Please design the plain bearing for the two ends of a pool robot's brush. It runs at 110 rpm in pool water with fine grit and gets no other lubricant.

The fixed holder has a 17 mm bore, 15 mm deep, that narrows by 0.6° a side from its mouth. The brush's journal is 13 mm across at its shoulder and narrows away from it at the same angle. That shoulder, 18 mm across, turns 2.6 mm in front of the holder's face. It must not rub on the holder, and the brush needs at least 1 mm of end float on each side. At the driven end the gear's force gives about 45 N in normal running and 210 N when the brush jams. Two per robot make 100,000 a year.

Pressure is low: 210 N on 13 × 15 mm is 1.1 MPa in a jam, and 45 N is 0.23 MPa while running at 0.07 m/s. A moulded acetal sleeve lubricated by water is enough. A ball bearing would need a seal against the grit.

The outside is 17.2 mm, so it presses into the 17 mm bore with 0.2 mm of interference. That closes the inside by about 0.1 mm. The bore is therefore moulded at 13.4 mm and ends near 13.3, with 0.3 mm of play for water and fine grit.

Inside and outside both taper by 0.6°. That is the draft the mould needs, and it matches the holder and the journal. A 21 mm flange takes the shoulder's rub in place of the holder. At 1.4 mm thick it leaves 1.2 mm of float, and the brush itself keeps the bushing from working out.

The part in OpenSCAD (millimetres):

```openscad
// Brush bushing. The brush keeps its flange on the holder.

$fn = 96;
eps = 0.01;

RIB_DRAFT = 0.6;
PRESS = 0.2;
PLAY = 0.3;
JOURNAL_D = 13;
BRUSH_BUSH_D = 17;
BRUSH_BUSH_LENGTH = 15;
BRUSH_FLANGE = 1.4;

bore = JOURNAL_D + PLAY + PRESS / 2;
d = BRUSH_BUSH_D + PRESS;
length = BRUSH_BUSH_LENGTH;
flange_d = 21;
flange = BRUSH_FLANGE;

// A round boss, or the core pin of a hole: d across where it starts, narrowing by the draft.
module peg(d, length, draft = RIB_DRAFT) {
    cylinder(h = length, r1 = d / 2, r2 = d / 2 - length * tan(draft));
}

// The chamfer at the mouth of a bore that runs along +z.
module lead_in(d, size = 0.5) {
    translate([0, 0, -eps])
        peg(d + 2 * size, 2 * size, 45);
}

difference() {
    union() {
        peg(d, length);
        mirror([0, 0, 1])
            cylinder(h = flange, d = flange_d);
    }
    translate([0, 0, -flange]) {
        peg(bore, length + flange + 1);
        lead_in(bore);
    }
}
```
